Grippers bolt to this part, and it bolts to the output of the robot's last reducer. Fitters change grippers often, so threads and fits must last. We build 400 a year.

Datum: the reducer's output face, 79 mm across. It has a centring recess of 40 mm, 4 mm deep, eight M5 threads 11 mm deep on a 66 mm circle, and a 5 mm dowel on that circle, midway between two threads. A scribed zero line on its rim lies 90° from the dowel.

The gripper's face is 27 mm below the datum and follows ISO 9409-1-40-4-M6: boss 50 h8, pilot 25 H7, four M6 on 40 mm at 45° from a 6 mm dowel. That dowel lines up with the reducer's. Some grippers use two more M6, at 90° to it.

Loads are 450 N downward and 96 N m of twist.

Frequent gripper changes speak for steel threads, so the flange is C45, turned from bar and blackened. Nearly every surface is round about one axis.

A 3 mm spigot enters the reducer's recess. An 80 mm ring, 13 mm thick, carries the eight M5 screws, and the standard's 50 mm boss goes on to 27 mm. At peak torque each screw's share is 96 / (0.033 × 8) = 364 N, which friction under the clamped face should carry; the dowel sets the angle.

The screw heads sit in counterbores 5.5 mm deep, so nothing stands above the ring where a gripper may overlap it.

All six M6 threads are 12 mm deep, twice their diameter. The 25 mm pilot is 10 mm deep and blind, so dirt can't reach the reducer through it. A line across the ring's rim, 90° from the dowel, continues the reducer's zero mark.

The part in OpenSCAD (millimetres):

```openscad
// Tool flange.

$fn = 192;

FLANGE_DOWN = 130;
SLIP = 0.05;
PITCH_M6 = 1;
CLEAR_M5 = 5.5;
HEAD_M5 = 8.5;
DRILL_POINT = 140;

TICK = [1, 0.3];
J4_OUTPUT_Z = -103;

// A bolt circle: m, count, d, start
J4_OUTPUT_BOLTS = [5, 8, 66, 22.5];
J4_DOWEL = [5, 1, 66, 0];

// ISO 9409-1-40-4-M6: boss 50 h8, pilot 25 H7, four threads at 45 degrees from the dowel
FLANGE_D = 80;
FLANGE_RING = 13;
FLANGE_BOSS = 50;
FLANGE_PILOT = 25;
TOOL_BOLTS = [6, 4, 40, 45];
TOOL_DOWEL = [6, 1, 40, 0];
SPARE_TOOL_BOLTS = [6, 2, 40, 90];

FLANGE_LENGTH = FLANGE_DOWN + J4_OUTPUT_Z;
FLANGE_SPIGOT = [40, 3];

spigot_r = (FLANGE_SPIGOT[0] - SLIP) / 2;
spigot_chamfer = 0.5;
chamfer = 0.8;
pilot_depth = 10;
lift = 2;  // how far the hole cutters stand above their face
eps = 0.2;

module on_circle(bolts) {
    for (k = [0 : bolts[1] - 1])
        rotate([0, 0, bolts[3] + 360 * k / bolts[1]])
            translate([bolts[2] / 2, 0, 0])
                children();
}

// A blind hole down from z = 0: d to its depth, and the drill's diameter on to deep, where its point begins
module blind_hole(d, depth, drill, deep) {
    tip = deep + drill / 2 / tan(DRILL_POINT / 2);
    rotate_extrude()
        polygon([
            [0, -tip], [drill / 2, -deep], [drill / 2, -depth],
            [d / 2, -depth], [d / 2, lift], [0, lift]
        ]);
}

module tapped(bolts, depth, pitch) {
    on_circle(bolts)
        blind_hole(bolts[0], depth, bolts[0] - pitch, depth + 3 * pitch);
}

module doweled(dowel, depth) {
    on_circle(dowel)
        blind_hole(dowel[0], depth, dowel[0] - 0.2, depth + 1.5);
}

// Through holes with a counterbore
module cleared(bolts, d, depth, head, sunk) {
    on_circle(bolts) {
        translate([0, 0, -depth - 1])
            cylinder(d = d, h = depth + 1 + lift);
        translate([0, 0, -sunk])
            cylinder(d = head, h = sunk + lift);
    }
}

// z counts down from the reducer's output face
module turned_flange() {
    rotate_extrude()
        polygon([
            // outside
            [0, -FLANGE_SPIGOT[1]],
            [spigot_r - spigot_chamfer, -FLANGE_SPIGOT[1]],
            [spigot_r, spigot_chamfer - FLANGE_SPIGOT[1]],
            [spigot_r, 0],
            [FLANGE_D / 2, 0],
            [FLANGE_D / 2, FLANGE_RING - chamfer],
            [FLANGE_D / 2 - chamfer, FLANGE_RING],
            [FLANGE_BOSS / 2, FLANGE_RING],
            [FLANGE_BOSS / 2, FLANGE_LENGTH - chamfer],
            [FLANGE_BOSS / 2 - chamfer, FLANGE_LENGTH],
            // bore
            [FLANGE_PILOT / 2 + chamfer, FLANGE_LENGTH],
            [FLANGE_PILOT / 2, FLANGE_LENGTH - chamfer],
            [FLANGE_PILOT / 2, FLANGE_LENGTH - pilot_depth],
            [0, FLANGE_LENGTH - pilot_depth]
        ]);
}

difference() {
    turned_flange();

    // screws to the reducer
    translate([0, 0, FLANGE_RING])
        cleared(J4_OUTPUT_BOLTS, CLEAR_M5, FLANGE_RING, HEAD_M5 + 1, 5.5);

    translate([0, 0, FLANGE_LENGTH]) {
        // tool screws
        tapped(TOOL_BOLTS, 12, PITCH_M6);
        // tool dowel
        doweled(TOOL_DOWEL, 8);
    }

    // dowel to the reducer
    mirror([0, 0, 1])
        doweled(J4_DOWEL, 6);

    // spare tool screws
    translate([0, 0, FLANGE_LENGTH])
        tapped(SPARE_TOOL_BOLTS, 12, PITCH_M6);

    // tick of the zero mark
    translate([-TICK[0] / 2, FLANGE_D / 2 - TICK[1], -eps])
        cube([TICK[0], TICK[1] + eps, FLANGE_RING + 2 * eps]);
}
```
